- Job: hold a 15 W motor across a robot's forearm and allow its short belt to be tensioned.
- Datum: motor axis, x toward the wrist pulley; mm.
- Motor: 28 mm square, pilot Ø14 × 2, two M3 threads on a 23 mm circle at 45° and 225°.
- Forearm casting: flat face with a window for the motor, 17.2 mm to each side of its axis plus the travel. M3 threads at (−23, 0) and (0, −23).
- The motor's pulley has a flange of radius 10.9, which starts 4.75 mm ahead of the motor's face.
- The motor must move 3 mm along x.
- Belt pull up to 30 N; dry, under a cover.
- 800 are needed yearly.

The pulley runs close over the motor's screws. A cap head on a 3 mm plate would end 6 mm from the motor's face and reach in to radius 8.8, so it would hit the pulley's flange. The two motor holes are therefore countersunk, and their heads lie flush.

3 mm of S235 is enough for this: the M3 countersink takes 1.7 mm of it. The plate is laser-cut, countersunk in a jig and zinc plated.

Two slots, 3.4 mm wide and 3 mm between end centres, both along x, guide the motor as the belt is tensioned. They stand 23 mm from the axis, on the land beside the window. With a 30 N belt two screws hold it by friction.

A 14.3 mm hole centres the pilot. The outline wraps the motor's face and reaches out only to the two slots.

CAD program (CadQuery, mm):

```python
"""J5 motor plate."""

import cadquery as cq

CLEAR = {3: 3.4, 4: 4.5, 5: 5.5, 8: 9}
SUNK_HEAD = {3: 6.72, 4: 8.96}  # ISO 10642

MOTOR_PILOT_D = 14
MOTOR_BOLT_CIRCLE = 23
SMALL_PLATE_T = 3
TENSION = 3
J5_SLOTS = [(-23, 0), (0, -23)]

blank = (
    cq.Workplane("XY")
    .polyline([(-30, -6), (-7, -28), (7, -28), (15, -13), (15, 15), (-13, 15), (-30, 6)])
    .close()
    .extrude(SMALL_PLATE_T)
    .edges("|Z and (<X or <Y)")
    .fillet(3)
    .edges("|Z and (>X or >Y)")
    .fillet(4)
)

# Motor pilot and tension slots
piece = (
    blank.faces(">Z")
    .workplane(origin=(0, 0, 0))
    .circle(MOTOR_PILOT_D / 2 + 0.15)
    .cutThruAll()
    .faces(">Z")
    .workplane(origin=(0, 0, 0))
    .pushPoints(J5_SLOTS)
    .slot2D(TENSION + CLEAR[3], CLEAR[3])
    .cutThruAll()
)

# Motor screws
result = (
    piece.faces(">Z")
    .workplane(origin=(0, 0, 0))
    .polarArray(MOTOR_BOLT_CIRCLE / 2, 45, 360, 2)
    .cskHole(CLEAR[3], SUNK_HEAD[3], 90)
)
```
